Datum: elbow axis, at the underside; x toward the tool.

- Carries the elbow, lift and roll drives of a SCARA arm under a screwed cover. 1,000 a year.
- Elbow reducer below: 80 mm pilot, 3 mm high, eight M5 on 96 mm; oil inside.
- Elbow motor above: face at 20 mm, 50 mm pilot, four M5 on 70 mm.
- Quill nut at x = 275 mm: ring 56 mm across, 21 mm long, seated at 34 mm height; flange 72 mm, six M4 on 64 mm. The nut turning in the ring is 40 mm across and reaches 11 mm below the underside. The 20 mm quill passes through.
- Deck pillars at (112, ±50) and (219, ±44) mm: shoulders at 52 mm, 8.9 mm spigots, M5.
- Roll motor plate at 52 mm, M4 at (73 ±11, ±46); sliding idler frame at 19.5 mm, M4 at (151, ±41) and (197, ±41). The frame's jack screw bears on a post at x = 165 mm, 29 mm high.
- Hood and rear cover, 3.5 mm thick, stand on a 6 mm trim band. The rim under it is 73 mm up at the elbow and falls 3° toward the tool. Ten M4 from the sides, 15 mm above the rim.
- Beside the elbow motor: M6 oil filler, two M4 for earth leads. At the nose: six M4 for a camera bracket. Under the belly: four M5 for equipment.
- Loads: 343 N upward at the quill, 80 N m at the elbow.
- Elbow and quill axes must be parallel.

Drives are fitted from above and covered afterwards, so the link is an open tray. Without closed rooms it needs no sand core, and a gravity die gives 1,000 a year good walls with little milling. A356 fills them well.

The die parts at the widest line, 54 mm up. Below it the sides curve in to the belly, above it they lean 1.5°. Walls are 5 to 6 mm and the floor 6 mm.

The lift and roll drives stand on cast bosses, which are only faced, bored and tapped. A thick pad under the motor holds both elbow pilots and closes the oil room, with steps for an O-ring on each side. The push loads the worst of the eight M5 screws with 4 × 94 / (8 × 0.096) = 0.5 kN.

At the quill a 56 mm seat, 21.5 mm deep, continues into a snout 17 mm below the belly. Elbow pilot and nut seat are bored from opposite sides in one clamping, which keeps the axes parallel.

The model, in FreeCAD:

```python
"""Outer link."""

import math
import FreeCAD as App
import Part
from FreeCAD import Vector

OUTER_LENGTH = 275
DRAFT = 1.5
DIE_DRAFT = 2
LEAD_IN = 0.5  # chamfer of seats and spigots
CAST_FILLET = 2.5
SPOT_FACE = 2  # depth of a screw's seat in a casting
PITCH = {3: 0.5, 4: 0.7, 5: 0.8, 6: 1, 8: 1.25, 10: 1, 12: 1, 16: 1, 40: 1.5}  # fine from M10 on
DRILL_POINT = 140
ELBOW_GEAR = dict(circle=96, count=8, screw=5, pilot=80)
GEAR_PILOT = 3
RING_CORD = 2
OIL_WAY = 1.5
OIL_PLUG = (6, 8)
ELBOW_MOTOR = dict(pilot=50, circle=70, screw=5, screws=4)
EARTH_THREAD = 9
ARM_REAR_R, ARM_SIDE_R, ARM_CORNER_R, ARM_CORNER_Y, ARM_NOSE_R, ARM_NOSE = 74, 1200, 16, 27, 300, 322
ARM_BELLY = ((0, 13), (4, 9.5), (22, 4), (54, 0))  # height, and how far the side stands in from the widest line
ARM_WIDEST, ARM_WALL, ARM_FLOOR = ARM_BELLY[-1][0], 5, 6
SEAM_Z, SEAM_SLOPE, BAND_HEIGHT = 73, 3, 6
HOOD_WALL = 3.5
SNOUT_D, SNOUT_DROP, SNOUT_BORE = 52, 17, 42
NOSE_HOLES_Y, NOSE_PADS = 25, (((8, 16), 10.5), ((49,), 2.5))  # for a camera bracket: each pad's hole heights, and how far it lies behind the nose
BELLY_HOLES = ((135, 34), (160, 34))  # equipment pad
HOOD_SCREWS_X, COVER_SCREW_X, COVER_SCREW_ANGLE, RIM_SCREW_UP = (20, 153, 297), 1, 145, 9
LUG_WIDTH, LUG_REACH, LUG_PLAY = 12, 10, 0.3
ELBOW_PAD, ELBOW_PAD_R, ELBOW_FILLER = 20, 58, (0, -36.5)
ARM_EARTH = ((10, 37), (-10, 37))
BELT_PITCH = 3
LIFT_BELT = dict(small=40, large=60, teeth=133)
FIRST_BELT = dict(small=20, large=72, teeth=130)
SECOND_BELT = dict(small=18, large=72, teeth=100)
NUT_RING_D = 56
NUT_RING_LENGTH = 21
NUT_FLANGE_D = 72
NUT_RING_CIRCLE = 64
NUT_SCREWS = 6
SPLINE_SEAT_Z = 34
BOSS_TOP, PILLARS = 52, ((112, 50), (219, 44))
PILLAR = dict(height=41, spigot=9, sink=3, screw=5)
DECK_Z = BOSS_TOP + PILLAR["height"]
ROLL_PLATE = dict(slots=(11, 46))
IDLER_TOP = 29
FRAME_THICK = 9.53
FRAME_SCREW_Y = 41
ANVIL_X = -32
ANVIL_D = 12


def tan(degrees):
    return math.tan(math.radians(degrees))


def polar(radius, degrees, centre=(0, 0)):
    return (centre[0] + radius * math.cos(math.radians(degrees)), centre[1] + radius * math.sin(math.radians(degrees)))


def circle_of(diameter, count, first=0, centre=(0, 0)):
    return [polar(diameter / 2, first + 360 * k / count, centre) for k in range(count)]


def both_sides(half):
    """Points on the +y side, then their mirror images on the way back."""
    return [*half, *[(x, -y, *rest) for x, y, *rest in reversed(half) if y]]


def plane(origin, x_dir, z_dir):
    """The placement of a face with this x direction and normal."""
    x_dir, z_dir = Vector(*x_dir), Vector(*z_dir)
    return App.Placement(Vector(*origin), App.Rotation(x_dir, z_dir.cross(x_dir), z_dir, "ZXY"))


def offset(face, lift):
    """A face moved along its normal."""
    return face * App.Placement(Vector(0, 0, lift), App.Rotation())


def upper(z, x=0):
    """A face that looks up."""
    return plane((x, 0, z), (1, 0, 0), (0, 0, 1))


def under(z, x=0):
    """A face that looks down."""
    return plane((x, 0, z), (1, 0, 0), (0, 0, -1))


def outline(points, grow=0):
    """A polygon in XY; a third number rounds that corner. A clockwise one can grow outward."""
    corners = []
    for k, (x, y, *radius) in enumerate(points):
        corner = Vector(x, y, 0)
        before = (corner - Vector(*points[k - 1][:2])).normalize()
        after = (Vector(*points[(k + 1) % len(points)][:2]) - corner).normalize()
        turn = before.dot(after)
        corner = corner + Vector(-before.y - after.y, before.x + after.x, 0) * (grow / (1 + turn))
        if radius:
            r = radius[0] + grow
            run = r * math.sqrt((1 - turn) / (1 + turn))
            middle = corner + (after - before).normalize() * (r * (math.sqrt(2 / (1 + turn)) - 1))
            corners.append((corner - before * run, middle, corner + after * run))
        else:
            corners.append((corner,))
    edges = []
    for k, corner in enumerate(corners):
        edges.append(Part.LineSegment(corners[k - 1][-1], corner[0]).toShape())
        if len(corner) == 3:
            edges.append(Part.Arc(*corner).toShape())
    return Part.Wire(edges)


def rounded(width, length, radius):
    """The corners of a rounded rectangle."""
    return both_sides([(-width / 2, length / 2, radius), (width / 2, length / 2, radius)])


def drafted(points, top, draft):
    """A block that widens from its top down to z = 0."""
    return Part.makeLoft([outline(points).translated(Vector(0, 0, top)), outline(points, top * tan(draft))], True, True)


def turned(*profile):
    """A solid of revolution about z, from points (radius, z)."""
    face = Part.Face(outline(profile)).rotated(Vector(0, 0, 0), Vector(1, 0, 0), 90)
    return face.revolve(Vector(0, 0, 0), Vector(0, 0, 1), 360)


def boss(diameter, tip, root, draft=DIE_DRAFT):
    """A cone that widens from its tip to its root."""
    return turned((0, tip), (diameter / 2, tip), (diameter / 2 + abs(tip - root) * tan(draft), root), (0, root))


def spots(face, at):
    """The place of each hole of a set."""
    return [face * App.Placement(Vector(x, y, 0), App.Rotation()) for x, y in at]


def window(face, at, size, depth):
    """The places of a set of windows, and what one of them takes away."""
    return spots(face, at), Part.Face(outline(rounded(*size))).extrude(Vector(0, 0, -depth))


def holes(face, at, d, depth, kind, through=False, above=0):
    """The places of a set of holes, and what one of them takes away."""
    r, end = d / 2, -depth
    if kind == "bore":
        mouth = [(r, above + 1)] if above else [(r + LEAD_IN, 0), (r, -LEAD_IN)]
        return spots(face, at), turned((0, mouth[0][1]), *mouth, (r, end), (0, end))
    wall = [(r, 0), (r, end)]
    if not through:
        r, end = r - PITCH[d] / 2, end - 2 * PITCH[d]
        wall += [(r, -depth), (r, end)]
    return spots(face, at), turned((0, 0), *wall, (0, end - (0 if through else r / tan(DRILL_POINT / 2))))


def pitch_radius(teeth):
    return teeth * BELT_PITCH / (2 * math.pi)


def centres(belt):
    """The distance at which a belt is taut on its two pulleys."""
    small, large = pitch_radius(belt["small"]), pitch_radius(belt["large"])
    straight = (belt["teeth"] * BELT_PITCH - math.pi * (small + large)) / 4
    return straight + math.sqrt(straight**2 - (large - small) ** 2 / 2)


MIDDLE = [(0, 0)]
IDLER_X = OUTER_LENGTH - centres(SECOND_BELT)
ROLL_X = IDLER_X - centres(FIRST_BELT)
LIFT_X = OUTER_LENGTH - centres(LIFT_BELT)
FRAME_SCREWS = both_sides([(0, FRAME_SCREW_Y), (LIFT_X - IDLER_X, FRAME_SCREW_Y)])


def motor_holes(motor):
    return circle_of(motor["circle"], motor["screws"], 45)


def ring_seat(unit):
    """Diameter and depth of the step that squeezes the O-ring round a reducer's or motor's pilot by a quarter."""
    return unit["pilot"] + 2.7 * RING_CORD, 0.75 * RING_CORD


def arm_centres():
    """Centres of the plan's nose, corner and side arcs, each arc tangent to the next."""
    nose = Vector(ARM_NOSE - ARM_NOSE_R, 0, 0)
    corner = Vector(nose.x + math.sqrt((ARM_NOSE_R - ARM_CORNER_R) ** 2 - ARM_CORNER_Y**2), ARM_CORNER_Y, 0)
    to_tail, to_corner = ARM_SIDE_R - ARM_REAR_R, ARM_SIDE_R - ARM_CORNER_R
    turn = math.acos((to_tail**2 + corner.Length**2 - to_corner**2) / (2 * to_tail * corner.Length))
    return nose, corner, Vector(*polar(to_tail, math.degrees(math.atan2(corner.y, corner.x) - turn)))


def arm_plan(z, inset):
    """The outer link seen from above: a round tail, two long arcs and a blunt nose."""
    nose, corner, side = arm_centres()
    a = side * ((inset - ARM_REAR_R) / side.Length)
    b = corner + (corner - side).normalize() * (ARM_CORNER_R - inset)
    c = corner + (corner - nose).normalize() * (ARM_CORNER_R - inset)
    ab = side + (a + b - side * 2).normalize() * (ARM_SIDE_R - inset)
    bc = corner + (b + c - corner * 2).normalize() * (ARM_CORNER_R - inset)
    half = [(inset - ARM_REAR_R, 0), *[(p.x, p.y) for p in (a, ab, b, bc, c)], (ARM_NOSE - inset, 0)]
    ring = [Vector(x, y, z) for x, y in both_sides(half)]
    return Part.Wire([Part.Arc(ring[k - 1], ring[k], ring[k + 1]).toShape() for k in range(0, len(ring), 2)])


def seam():
    """The sloping plane of the outer link's rim."""
    return plane((0, 0, SEAM_Z), (1, 0, -tan(SEAM_SLOPE)), (tan(SEAM_SLOPE), 0, 1))


def lean(z):
    """How far the sides stand in at a height above the widest line."""
    return (z - ARM_WIDEST) * tan(DRAFT)


def arm_body(*levels):
    """A body with the outer link's plan, through levels (z, inset)."""
    return Part.makeLoft([arm_plan(z, inset) for z, inset in levels], True, True)


def rim_face(centre, radius, angle):
    """The covers' skin at a screw, on the arc of the plan about centre."""
    z = SEAM_Z - polar(radius, angle, centre)[0] * tan(SEAM_SLOPE) + BAND_HEIGHT + RIM_SCREW_UP
    return plane((*polar(radius - lean(z), angle, centre), z), polar(1, angle + 90), (*polar(1, angle), tan(DRAFT)))


def side_faces(x):
    side = arm_centres()[2]
    return [rim_face((side.x, way * side.y), ARM_SIDE_R, way * math.degrees(math.acos((x - side.x) / ARM_SIDE_R))) for way in (1, -1)]


def plate_screws(plate):
    x, y = plate["slots"]
    return both_sides([(-x, y), (x, y)])


def nose_cuts(name, heights, sunk):
    face, at = plane((ARM_NOSE, 0, 0), (0, 1, 0), (1, 0, 0)), (NOSE_HOLES_Y, -NOSE_HOLES_Y)
    return {f"{name} nose pads": window(face, [(y, sum(heights) / len(heights)) for y in at], (11, heights[-1] - heights[0] + 11, 3.4), sunk),
            f"{name} nose threads": holes(offset(face, -sunk), [(y, z) for y in at for z in heights], 4, 7, "tap", heights[0] > SPLINE_SEAT_Z)}


HOOD_FACES = [face for x in HOOD_SCREWS_X for face in side_faces(x)]
COVER_FACES = [*side_faces(COVER_SCREW_X), *[rim_face((0, 0), ARM_REAR_R, way * COVER_SCREW_ANGLE) for way in (1, -1)]]
ARM_CUTS = {
    "O-ring step": holes(under(0), MIDDLE, *ring_seat(ELBOW_GEAR), "bore", above=0.5),
    "reducer pilot": holes(under(0), MIDDLE, ELBOW_GEAR["pilot"], GEAR_PILOT + OIL_WAY, "bore", above=0.5),
    "motor pilot": holes(under(GEAR_PILOT + OIL_WAY), MIDDLE, ELBOW_MOTOR["pilot"], ELBOW_PAD - GEAR_PILOT, "bore", True),
    "reducer threads": holes(under(0), circle_of(ELBOW_GEAR["circle"], ELBOW_GEAR["count"], 22.5), ELBOW_GEAR["screw"], 10, "tap"),
    "equipment threads": holes(under(0), both_sides(BELLY_HOLES), 5, 9, "tap"),
    "motor threads": holes(upper(ELBOW_PAD), motor_holes(ELBOW_MOTOR), ELBOW_MOTOR["screw"], 10, "tap"),
    "motor O-ring step": holes(upper(ELBOW_PAD), MIDDLE, *ring_seat(ELBOW_MOTOR), "bore", above=0.5),
    "earth thread": holes(upper(ELBOW_PAD), ARM_EARTH, 4, EARTH_THREAD, "tap"),
    "oil thread": holes(upper(ELBOW_PAD), [ELBOW_FILLER], OIL_PLUG[0], ELBOW_PAD - GEAR_PILOT - OIL_WAY, "tap", True),
    "nut spot face": holes(upper(SPLINE_SEAT_Z + SPOT_FACE, OUTER_LENGTH), MIDDLE, NUT_FLANGE_D + 1, SPOT_FACE, "bore", above=0.5),
    "nut seat": holes(upper(SPLINE_SEAT_Z, OUTER_LENGTH), MIDDLE, NUT_RING_D, NUT_RING_LENGTH + 0.5, "bore"),
    "snout bore": holes(upper(SPLINE_SEAT_Z - NUT_RING_LENGTH - 0.5, OUTER_LENGTH), MIDDLE, SNOUT_BORE, SPLINE_SEAT_Z - NUT_RING_LENGTH + SNOUT_DROP, "bore", True, 0.5),
    "nut threads": holes(upper(SPLINE_SEAT_Z, OUTER_LENGTH), circle_of(NUT_RING_CIRCLE, NUT_SCREWS), 4, 12, "tap"),
    "idler threads": holes(upper(IDLER_TOP - FRAME_THICK, IDLER_X), FRAME_SCREWS, 4, 11, "tap"),
    "plate threads": holes(upper(BOSS_TOP, ROLL_X), plate_screws(ROLL_PLATE), 4, 10, "tap"),
    "pillar seats": holes(upper(BOSS_TOP), both_sides(PILLARS), PILLAR["spigot"], PILLAR["sink"] + 0.5, "bore"),
    "pillar threads": holes(upper(BOSS_TOP - PILLAR["sink"] - 0.5), both_sides(PILLARS), PILLAR["screw"], 13, "tap"),
    **nose_cuts("low", *NOSE_PADS[0]),
    **nose_cuts("high", *NOSE_PADS[1]),
    **{f"lug thread {k}": holes(offset(face, -HOOD_WALL), MIDDLE, 4, LUG_REACH - HOOD_WALL + 1, "tap", True) for k, face in enumerate(HOOD_FACES + COVER_FACES, 1)},
}
ARM_PADS = {"plate threads": 11, "pillar seats": 15, "idler threads": 13}  # faced bosses, and their diameters


def arm_form():
    """The outside of the outer link, up to its rim."""
    above = Part.makeBox(600, 240, 60, Vector(-150, -120, 0)).transformed(seam().toMatrix())
    return arm_body(*ARM_BELLY, (DECK_Z, lean(DECK_Z))).cut(above)


def arm_pocket():
    """The inside of the tray, with its floor's edge rounded."""
    inside = ((ARM_FLOOR, 14.5), (ARM_BELLY[2][0], ARM_BELLY[2][1] + ARM_WALL), (ARM_WIDEST, ARM_WALL + 1), (DECK_Z, ARM_WALL + 1 - lean(DECK_Z)))
    end = OUTER_LENGTH + 10  # from here on the nut's boss fills the floor
    pocket = arm_body(*inside).cut(Part.makeBox(100, 200, 20, Vector(end, -100, 0)))
    rim = [e for e in pocket.Edges if abs(e.CenterOfMass.z - ARM_FLOOR) < 0.01 and e.CenterOfMass.x < end - 1]
    return pocket.makeFillet(CAST_FILLET, rim)


def arm_fittings():
    """The lugs and bosses of the tray."""
    within = ((2, 14), (ARM_BELLY[2][0], 6.5), *[(z, HOOD_WALL + LUG_PLAY + lean(z)) for z in (ARM_WIDEST, DECK_Z + 10)])  # lugs and bosses reach into the wall, and stay inside the covers
    fittings = []
    for face in HOOD_FACES + COVER_FACES:
        x, y, z = face.Base
        foot = plane((x, y, 0), face.Rotation.multVec(Vector(1, 0, 0)), (0, 0, 1))
        fittings.append(drafted(rounded(LUG_WIDTH, 2 * LUG_REACH, 2), z + 6, 1).transformed(foot.toMatrix()))
    for name, across in ARM_PADS.items():
        for x, y, z in (place.Base for place in ARM_CUTS[name][0]):
            pad = drafted(rounded(across + 1, 31 + across, across / 2), z - 2, DRAFT)
            fittings.append(pad.translated(Vector(x, y + math.copysign(15, y), 0)))
            fittings.append(boss(across, z, z - 3).translated(Vector(x, y, 0)))
    fittings += [boss(13, 15, 3).translated(Vector(x, y, 0)) for x, y in both_sides(BELLY_HOLES)]
    fittings.append(boss(ANVIL_D, IDLER_TOP, 3).translated(Vector(IDLER_X + ANVIL_X, 0, 0)))  # the idler's jack screw bears on it
    fittings.append(boss(2 * ELBOW_PAD_R, ELBOW_PAD - 2, 3))
    fittings.append(drafted(both_sides([(-ARM_REAR_R, ARM_REAR_R), (10, ARM_REAR_R)]), ELBOW_PAD - 2, DIE_DRAFT))
    fittings.append(boss(ELBOW_MOTOR["circle"] + 16, ELBOW_PAD, 3))
    fittings.append(drafted(both_sides([(OUTER_LENGTH - 41, 20, 20), (OUTER_LENGTH - 15, 55), (ARM_NOSE, 55)]), SPLINE_SEAT_Z + SPOT_FACE, DIE_DRAFT))
    return fittings[0].multiFuse(fittings[1:]).removeSplitter().common(arm_body(*within))


def arm_casting():
    """The open tray with its lugs and bosses."""
    snout = turned((0, -SNOUT_DROP), (SNOUT_D / 2 - 0.5, -SNOUT_DROP, 1.5), (SNOUT_D / 2, 1), (0, 1))
    tray = arm_form().cut(arm_pocket())
    return tray.fuse(arm_fittings()).fuse(snout.translated(Vector(OUTER_LENGTH, 0, 0))).removeSplitter()


tools = [tool.transformed(place.toMatrix()) for places, tool in ARM_CUTS.values() for place in places]
link = arm_casting().cut(tools).removeSplitter()

result = link
Part.show(result)
```
